This housing surrounds the tail of a laser head where two screws aim it against springs. Datum: the lift screw's axis and the plate below; "ahead" is toward the head.

- Plate: M2.5 threads 4 mm behind the axis, 18.5 mm either side.
- Tail: 13 mm wide, entering from ahead, moving 4.6 mm each way sideways. Pushed by hand, it must stop at 5 mm.
- Pitch spring: 8 mm across, 1.5 mm behind the axis, pressing up at 30.5 mm height with 24 N.
- Lift screw: a 2.5 mm pin points back to 9.5 mm and travels from 3.3 to 12.4 mm height. It must not turn under 1 N·m.
- Yaw line: 13 mm ahead, 16.5 mm up. Near side: a 10.04 mm press-in bush, flange 22 mm from centre; inside, a screw head reaches out to 14.5 mm. Far side: an 8.4 mm plunger, then a 32 N spring against an M10 plug, 31 to 37 mm out.
- Panel screws pass 25 mm ahead.
- 200 a year.

Everything that guides or presses the tail meets in this block, so I mill it in one piece from 6061 and anodise it.

The room inside is 23 mm wide, which stops the 13 mm tail after 5 mm each way. On the near side it widens to 15.5 mm from centre, which leaves 6.5 mm of wall to grip the bush.

The 2 mm rear wall has a slot 2.65 mm wide for the pin. At 1 N·m the pin pushes with 1 / 0.0085 = 118 N. The slot is open below, so the block can be lowered over the pin.

The roof is 3 mm thick, with a spring seat sunk 2 mm into it. Most of the top ends 2 mm ahead of the axis, but the seat reaches 2.7 mm, so a lip runs on to 5 mm.

A boss on the far side reaches 37 mm from centre and holds plunger, spring and plug in one line.

CAD program (CadQuery, mm):

```python
"""Rear block."""

import cadquery as cq

CLEAR = {2.5: 2.7, 3: 3.4, 4: 4.5}
CBORE = {2.5: 4.8, 3: 6, 4: 7.5}
EDGE, CORNER = 0.5, 1
BASE_W = 44
BASE_T = 10
BACK = -9.5
PLATE_H = 7.5
BLOCK_Z, BLOCK_H, BLOCK_FRONT, LIP_FRONT, LIP_Y = BASE_T + PLATE_H, 31.5, 2, 5, 9.5
BLOCK_SCREWS, BLOCK_SINK = [(-4, -18.5), (-4, 18.5)], 2.1
EAR_FRONT, EAR_Y, EAR_H = 20, 15.5, 23.5
ROOM_BACK, ROOM_Y, ROOM_H, ROOM_R = -7.5, 11.5, 28.5, 5  # its side walls stop the tail after 5 mm each way
YAW_X, YAW_Z = 13, 34
TAIL_W = 13
YAW_SPRING = dict(wire=0.8, outer=6, active_coils=18, free_length=38, fitted_length=23)  # 18 to 32 N
SPRING_X, SPRING_SEAT, SPRING_SINK = -1.5, 8.4, 2
PLUNGER_NOSE = 1.5
PLUNGER_HOLE = 8.5
SPRING_Y = TAIL_W / 2 + PLUNGER_NOSE
SPRING_PLUG_D, SPRING_PLUG_L, SPRING_PLUG_TAP = 10, 6, 8.5
BOSS_BACK, BOSS_Y = 6.5, SPRING_Y + YAW_SPRING["fitted_length"] + SPRING_PLUG_L
SLOT_W = 2.65
SLOT_H = 14.5
BUSH_D = 10
BUSH_L = 7.5


def both_sides(half):
    """Corners (x, y, radius) on the near side, and back along the far side."""
    return half + [(x, -y, *r) for x, y, *r in reversed(half)]


BLOCK_FOOT = [(BACK, -BASE_W / 2, CORNER), (EAR_FRONT, -BASE_W / 2, CORNER), (EAR_FRONT, BOSS_Y, CORNER), (BOSS_BACK, BOSS_Y, CORNER),
              (BOSS_BACK, BASE_W / 2, ROOM_R), (BACK, BASE_W / 2, CORNER)]
BLOCK_TOP = both_sides([(BACK, -BASE_W / 2, CORNER), (BLOCK_FRONT, -BASE_W / 2), (BLOCK_FRONT, BLOCK_FRONT - LIP_FRONT - LIP_Y, 3.5), (LIP_FRONT, -LIP_Y, 3)])
ROOM = [(ROOM_BACK, -ROOM_Y, ROOM_R), (1, -ROOM_Y, 0), (1 + EAR_Y - ROOM_Y, -EAR_Y, ROOM_R), (EAR_FRONT + 8, -EAR_Y, ROOM_R),
        (EAR_FRONT + 8, ROOM_Y, ROOM_R), (ROOM_BACK, ROOM_Y, ROOM_R)]


def prism(corners, height):
    """An upright prism from its corners (x, y) or (x, y, radius)."""
    body = cq.Workplane("XY").polyline([c[:2] for c in corners]).close().extrude(height)
    for x, y, r in [c for c in corners if len(c) > 2 and c[2]]:
        body = body.edges(cq.selectors.NearestToPointSelector((x, y, height / 2))).fillet(r)
    return body


yaw = YAW_Z - BLOCK_Z
part = prism(BLOCK_TOP, BLOCK_H).faces(">Z").edges().chamfer(EDGE)
part = part.union(prism(BLOCK_FOOT, EAR_H)).cut(prism(ROOM, ROOM_H))

# keeps the lift screw from turning
slot = cq.Workplane("YZ", origin=(BACK, 0, 0)).slot2D(2 * SLOT_H, SLOT_W, 90).extrude(ROOM_BACK - BACK)
spring_seat = cq.Workplane("XY", origin=(SPRING_X, 0, ROOM_H)).circle(SPRING_SEAT / 2).extrude(SPRING_SINK)
plunger_hole = cq.Workplane("XZ", origin=(YAW_X, ROOM_Y, yaw)).circle(PLUNGER_HOLE / 2).extrude(-BOSS_Y)
plug_hole = cq.Workplane("XZ", origin=(YAW_X, BOSS_Y, yaw)).circle(SPRING_PLUG_D / 2).extrude(SPRING_PLUG_TAP)
bush_hole = cq.Workplane("XZ", origin=(YAW_X, -EAR_Y, yaw)).circle(BUSH_D / 2).extrude(BUSH_L)
part = part.cut(slot).cut(spring_seat).cut(plunger_hole).cut(plug_hole).cut(bush_hole)

result = (
    part.faces(">Z").workplane(origin=(0, 0, 0))
    .pushPoints(BLOCK_SCREWS)
    .cboreHole(CLEAR[2.5], CBORE[2.5], BLOCK_SINK)
)
```
